A toy's leg hangs on a crank journal and steps as the crank turns. With the journal's middle as datum, the journal is 8.2 mm in diameter there, narrows outward by 5.2° a side, dips 4.5° outward and offers room from 3.5 mm inboard to 2.3 mm outboard. A bush on a fixed rod guides the leg 12.5 to 17.5 mm below; its body is 5 mm in diameter and 4.8 mm long between 7 mm flanges, and the leg leans up to 9° between them. The ankle pin, 3 mm, is 62.7 mm below, between shoe cheeks 9.8 mm apart. Children pull the ankle down or fore-and-aft with 67 N, and knock it sideways against the trunk. Make 400,000 a year, one form for both sides.

Acetal suits a part that is journal bearing, slide and strut at once, and injection moulding makes all three together.

The eye is 13 mm across, with a skewed, tapered bore. Below it a 3.4 mm plate has a 5.4 mm slot for the bush. At 9° of lean the plate needs about 3.4 + 7 × tan 9° = 4.5 mm, so it still fits between the flanges. The slot ends in a 7.3 mm keyhole, below the working travel, through which the bush's flange is put in. A side blow bends the plate until its rails meet the trunk.

The bar below is 9 × 7 mm. Pockets front and back, formed by two slides, leave zigzag ribs and no thick lump to sink.

Fore-and-aft, 67 N × 34 mm = 2.3 N m at the top of the pockets. That is 55 to 78 MPa, depending on how much the ribs carry: at acetal's limit, and to be tested.

CAD program (FreeCAD, mm):

```python
"""Leg. z points outward, y up from the middle of the eye. Under a side blow the plate below the eye bends until its railed part meets the trunk."""

import math
import FreeCAD as App
import Part
from FreeCAD import Vector

RIB_DRAFT = 0.6
SKEW = 4.5
JOURNAL_R, JOURNAL_TAPER, EYE_R, EYE_IN, EYE_OUT = 4.1, 5.2, 6.5, 3.5, 2.3
BUSH_R = 2.5
BUSH_FLANGE_R = 3.5
LEG_L = 62.7
LEG_W = 9
LEG_DEPTH = 7
LEG_PLATE = 3.4
LEG_PLATE_W = 14
LEG_SLOT, LEG_KEYHOLE, LEG_BAR, TRUSS_PITCH, TRUSS_BAYS = 9.6, 22.4, 27.6, 5.6, 5  # down from the eye
ANKLE_PIN = (3, 16)

X, Z = Vector(1, 0, 0), Vector(0, 0, 1)


def tan(angle):
    return math.tan(math.radians(angle))


def both(half):
    """A closed outline from its half on +x."""
    return [*half, *[(-x, y) for x, y in half[::-1]]]


def post(at, z0, z1, d, draft=RIB_DRAFT):
    """A round post or hole, d across at z0, that widens toward z1."""
    height = abs(z1 - z0)
    return Part.makeCone(d / 2, d / 2 + height * tan(draft), height, Vector(at[0], at[1], z0), Vector(0, 0, z1 - z0))


def block(x0, x1, y0, y1, z0, z1, r, draft=RIB_DRAFT):
    """A rib or pocket that has these sizes at z0 and widens toward z1; r rounds its corners."""
    corners = ((x1 - r, y1 - r, 0), (x0 + r, y1 - r, 90), (x0 + r, y0 + r, 180), (x1 - r, y0 + r, 270))
    ends = []
    for z, grow in ((z0, 0), (z1, abs(z1 - z0) * tan(draft))):
        arcs = [Part.makeCircle(r + grow, Vector(x, y, z), Z, a, a + 90) for x, y, a in corners]
        edges = []
        for arc, following in zip(arcs, arcs[1:] + arcs[:1]):
            start = arc.valueAt(arc.LastParameter)
            end = following.valueAt(following.FirstParameter)
            edges += [arc, Part.makeLine(start, end)]
        ends.append(Part.Wire(edges))
    return Part.makeLoft(ends, True, True)


def tapered(wire, height, draft=RIB_DRAFT):
    """A solid on a flat outline that narrows toward its far end."""
    end = Part.Face(wire).makeOffset2D(-abs(height) * tan(draft), 2).Wires[0]
    return Part.makeLoft([wire, end.translated(Vector(0, 0, height))], True, True)


def truss_pockets(way):
    """The triangles between the zigzag ribs of the leg, on its front (way = -1) or back."""
    depth, width = 2.6, LEG_W - 3.2
    outer = way * (LEG_DEPTH / 2 + 0.5)
    x = min(outer, outer - way * depth)
    top = -LEG_BAR - 1.4
    length = TRUSS_PITCH * TRUSS_BAYS
    pockets = Part.makeBox(depth, length, width, Vector(x, top - length, -width / 2))
    ribs = []
    for k in range(TRUSS_BAYS):
        rib = Part.makeBox(depth + 2, 12, 1.1, Vector(x - 1, -6, -0.55))
        rib = rib.rotated(Vector(), X, (-1) ** k * math.degrees(math.atan2(width, TRUSS_PITCH)))
        ribs.append(rib.translated(Vector(0, top - TRUSS_PITCH * (k + 0.5), 0)))
    return pockets.cut(ribs)


def journal_hole(r, at):
    """A bore for a tapered journal of the radius r at the height at."""
    return post((0, 0), at + 5, at - 5, 2 * (r + 0.07 - 5 * tan(JOURNAL_TAPER)), JOURNAL_TAPER)


def plate(less):
    """The outline of the plate below the eye, with its sides moved in by less."""
    points = both([(EYE_R - 0.2 - less, 0), (LEG_PLATE_W / 2 - less, -LEG_KEYHOLE - 2), (LEG_DEPTH / 2 - 0.5 - less, -LEG_BAR - 1.2)])[::-1]
    return Part.makePolygon([Vector(x, y, 0) for x, y in points + points[:1]])


slot = BUSH_R + 0.2

rails = tapered(plate(0.05), 0.1 - LEG_W / 2)
rails = rails.cut(block(-BUSH_FLANGE_R - 0.6, BUSH_FLANGE_R + 0.6, -LEG_KEYHOLE - BUSH_FLANGE_R - 0.6, 5, 1, -5, BUSH_FLANGE_R))
below = Part.makeBox(100, 100, 100, Vector(-50, -50, -100)).rotated(Vector(), X, 15)
rails = rails.cut(below.translated(Vector(0, -LEG_SLOT - 1, -LEG_PLATE / 2)))

eye = post((0, 0), 5, 0, 2 * EYE_R).fuse(post((0, 0), -5, 0, 2 * EYE_R))
eye = eye.common(Part.makeBox(18, 18, EYE_IN + EYE_OUT, Vector(-9, -9, -EYE_IN)).rotated(Vector(), X, SKEW))

# slotted plate
web = Part.Face(plate(0)).extrude(Vector(0, 0, LEG_PLATE)).translated(Vector(0, 0, -LEG_PLATE / 2))

w = LEG_DEPTH / 2
foot = Part.Arc(Vector(-w, -LEG_L, 0), Vector(0, -LEG_L - w, 0), Vector(w, -LEG_L, 0)).toShape()
sides = Part.makePolygon([Vector(w, -LEG_L, 0), Vector(w, -LEG_BAR, 0), Vector(-w, -LEG_BAR, 0), Vector(-w, -LEG_L, 0)])
outline = Part.Wire([foot, *sides.Edges])

leg = eye.multiFuse([web, rails, tapered(outline, LEG_W / 2), tapered(outline, -LEG_W / 2)]).removeSplitter()

slot_top, slot_end = -LEG_SLOT - slot, -LEG_KEYHOLE + slot
keyhole = Part.makeBox(2 * slot, slot_top - slot_end, 2 * LEG_PLATE, Vector(-slot, slot_end, -LEG_PLATE))
keyhole = keyhole.multiFuse([
    Part.makeCylinder(slot, 2 * LEG_PLATE, Vector(0, slot_top, -LEG_PLATE)),
    Part.makeCylinder(slot, 2 * LEG_PLATE, Vector(0, slot_end, -LEG_PLATE)),
    Part.makeCylinder(BUSH_FLANGE_R + 0.15, 2 * LEG_PLATE, Vector(0, -LEG_KEYHOLE, -LEG_PLATE)),
]).removeSplitter()
leg = leg.cut(keyhole)

leg = leg.cut(journal_hole(JOURNAL_R, 0).rotated(Vector(), X, SKEW))
for z in (6, -6):
    leg = leg.cut(post((0, -LEG_L), 0, z, ANKLE_PIN[0] + 0.12))
for way in (1, -1):
    leg = leg.cut(truss_pockets(way))

result = leg.removeSplitter()
Part.show(result)
```
